Design the replaceable lip that sweeps feed off a barn floor in front of a steel push plate. The plate has a 740 mm nose and two wings swept back 45°, each 1,046 mm long. Its lower edge is 60 mm above the floor and its outside bends have 90 mm radius. Thirteen M10 threads lie 233 mm above the floor: at 0 and ±290 mm on the nose, and from 60 mm beyond each nose corner at 235 mm pitch along the wings. Hazard tape begins at 271 mm. In its normal position the lip should clear the floor by 25 mm; the plate can sink 40 mm. The steel takes the pushing force, while the lip meets concrete, silage acid and small stones. Two per vehicle make 80 a year.

The lip must yield to stones and wear in place of the plate, so it is 10 mm natural rubber. It is cut flat, about 3 m long, and drawn round the plate's two bends as it is bolted on; no mould is needed.

It stands from 25 to 268 mm above the floor, just under the tape. Except at the slanted ends, the steel backs all but the lowest 35 mm, so only a short strip can fold under. Sinking 25 mm brings it to the floor, and the other 15 mm of plate travel follow its wear.

The holes are 15.5 mm, larger than the M10 bolts need, to take 14 mm sleeves as long as the rubber is thick. The bolts clamp on the sleeves and do not crush the sheet. Each has a 34 mm washer under its head to hold the rubber on: the head alone, 16 mm across flats, would pull through the hole. At each wing tip the end is cut on a slant: flush with the steel at the top, 70 mm beyond it at the bottom, so the sweep is wider than the plate.

The part in OpenSCAD (millimetres):

```openscad
// Skirt.

$fn = 96;

NOSE_Y = -2510;
NOSE_HALF = 370;
WING_RUN = 740;
WING_ANGLE = 45;
PLATE_T = 10;
PLATE_R = 80;
SKIRT_T = 10;
SKIRT_LOW = 25;
SKIRT_TOP = 268;
SKIRT_FLARE = 70;
SKIRT_BOLT_Z = 233;
NOSE_BOLTS = [-290, 0, 290];
WING_BOLTS = [for (k = [0:4]) 60 + 235 * k];
CLEAR = 15.5;  // hole for the 14 mm sleeve
BEND_STEPS = 24;
eps = 0.1;

function reversed(points) = [for (i = [len(points) - 1:-1:0]) points[i]];

// The push plate's face in plan, out in front of the steel, with rounded bends.
function vee(out, run, radius) =
    let (
        a = WING_ANGLE,
        centre = [NOSE_HALF - radius * tan(a / 2), NOSE_Y + radius],
        bend = [for (i = [0:BEND_STEPS])
            let (t = a * i / BEND_STEPS)
            centre + (radius + out) * [sin(t), -cos(t)]],
        tip = [NOSE_HALF + run + out * sin(a), NOSE_Y + run * tan(a) - out * cos(a)],
        right = concat(bend, [tip])
    )
    concat([for (p = reversed(right)) [-p[0], p[1]]], right);

// The section of the bent sheet.
module folded(run, t, radius) {
    polygon(concat(vee(t, run, radius), reversed(vee(0, run, radius))));
}

module both_sides() {
    children();
    mirror([1, 0, 0]) children();
}

// A place on the right wing: x runs along it, y up and z out of its face.
module on_wing(distance, z, out = 0) {
    translate([NOSE_HALF, NOSE_Y, z])
        rotate([0, 0, WING_ANGLE])
            translate([distance, -out, 0])
                rotate([90, 0, 0])
                    children();
}

module bore(d, depth) {
    translate([0, 0, -depth])
        cylinder(d = d, h = depth + eps);
}

module skirt_bolts(out) {
    for (x = NOSE_BOLTS)
        translate([x, NOSE_Y - out, SKIRT_BOLT_Z])
            rotate([90, 0, 0])
                bore(CLEAR, 15);
    both_sides()
        for (d = WING_BOLTS)
            on_wing(d, SKIRT_BOLT_Z, out)
                bore(CLEAR, 15);
}

// Slopes the end of the wing, longest at the bottom.
module end_cut() {
    length = WING_RUN / cos(WING_ANGLE);
    low = SKIRT_LOW - SKIRT_TOP - 1;
    on_wing(length, SKIRT_TOP)
        linear_extrude(height = 4 * SKIRT_T, center = true)
            polygon([[0, 1], [SKIRT_FLARE, low], [3 * SKIRT_FLARE, low], [3 * SKIRT_FLARE, 1]]);
}

module skirt() {
    difference() {
        translate([0, 0, SKIRT_LOW])
            linear_extrude(height = SKIRT_TOP - SKIRT_LOW)
                folded(WING_RUN + SKIRT_FLARE, SKIRT_T, PLATE_R + PLATE_T);
        both_sides() end_cut();
        skirt_bolts(SKIRT_T);
    }
}

skirt();
```
